A reel's drag lever swings 125 degrees and has to push a shaft along its axis. The lever turns two opposite rollers, each 6 mm in diameter and 4 mm long, centred 11.35 mm from the axis. Your part stands still and makes them move inward.

It sits against a shoulder in an aluminium side plate, in a 28.03 mm bore. Two opposite slots there, 5 mm wide and 32.8 mm across, lie 28 degrees from the rollers' line at free, on the side away from the lever's swing. Seen from outside the reel, the lever swings clockwise from free to full. An 18.6 mm fork turns through the middle. At free, the rollers' near sides are 1.5 mm from the shoulder.

Beyond a 0.85 mm gap the shaft meets 1,300 N/mm. We want about 130 N at 16 degrees, 715 N at 93 and 1,040 N at 125, and the lever must stay where it's left over the last two stretches. Roller friction equals a slope of about 0.09. Other settings raise the thrust to 1,730 N. Greased, salt air, 600 a year.

Gap plus thrust over stiffness gives the lift: 0.95 mm at 16 degrees, 1.4 mm at 93 and 1.65 mm at 125. At the rollers' radius the last two stretches rise by only 0.03 and 0.04, below the 0.09 of friction, so the lever holds itself. The first 4 degrees are level, and so are 10 degrees past full.

The part is a ring, 27.4 mm outside and 18.8 mm inside, with two equal ramps half a turn apart, so the rollers share the thrust. It is 1.5 mm thick at the low places. The ramps run open across the whole ring, so a ball mill reaches them.

Two ears, 4.8 mm wide and 32.4 mm across, fit the plate's slots and stop it turning. Small reliefs at their roots keep the cutter's corner radius off the plate. Rollers under 865 N each would mark soft steel, so it is 420 stainless, hardened and polished.

The model, in CadQuery:

```python
"""Cam. A ring with two ramps that stands still in the right plate, keyed by its ears. From the face that bears on the plate."""

import cadquery as cq

FREE = 150
FULL = 25
CAM_D = 27.4
CAM_BORE = 18.8
CAM_BASE = 1.5
CAM_EARS = 32.4
CAM_EAR_W = 4.8
CAM_EAR_ANGLE = 28
RAMP = [(4, 0), (16, 0.95), (93, 1.4), (FREE - FULL, 1.65), (135, 1.65), (170, 0), (184, 0)]  # degrees from free toward full, lift


def cam_plan():
    return (
        cq.Sketch()
        .circle(CAM_D / 2)
        .slot(CAM_EARS - CAM_EAR_W, CAM_EAR_W)
        .clean()
        .rarray(CAM_D + 3.4, CAM_EAR_W + 3.4, 2, 2)
        .slot(7.4 - 3.4, 3.4, mode="s")  # reliefs at the ears' roots
        .reset()
        .circle(CAM_BORE / 2, mode="s")
        .clean()
    )


def ramp_section(angle, lift):
    return (
        cq.Workplane("XZ", origin=(CAM_BORE / 2 - 0.5, 0, -CAM_BASE - lift - 3))
        .rect(8, 3, centered=False)
        .rotate((0, 0, 0), (0, 0, 1), angle)
        .val()
    )


cam = (
    cq.Workplane("XY")
    .placeSketch(cam_plan())
    .extrude(-CAM_BASE - RAMP[3][1] - 0.3)
    .rotate((0, 0, 0), (0, 0, 1), CAM_EAR_ANGLE)
)
for half in (0, 180):
    for (a, p), (b, q) in zip(RAMP, RAMP[1:]):
        sections = [
            ramp_section(half - a - (b - a) * t, p + (q - p) * t)
            for t in (k / 6 for k in range(7))
        ]
        cam = cam.cut(cq.Workplane(obj=cq.Solid.makeLoft(sections)))

result = cam
```
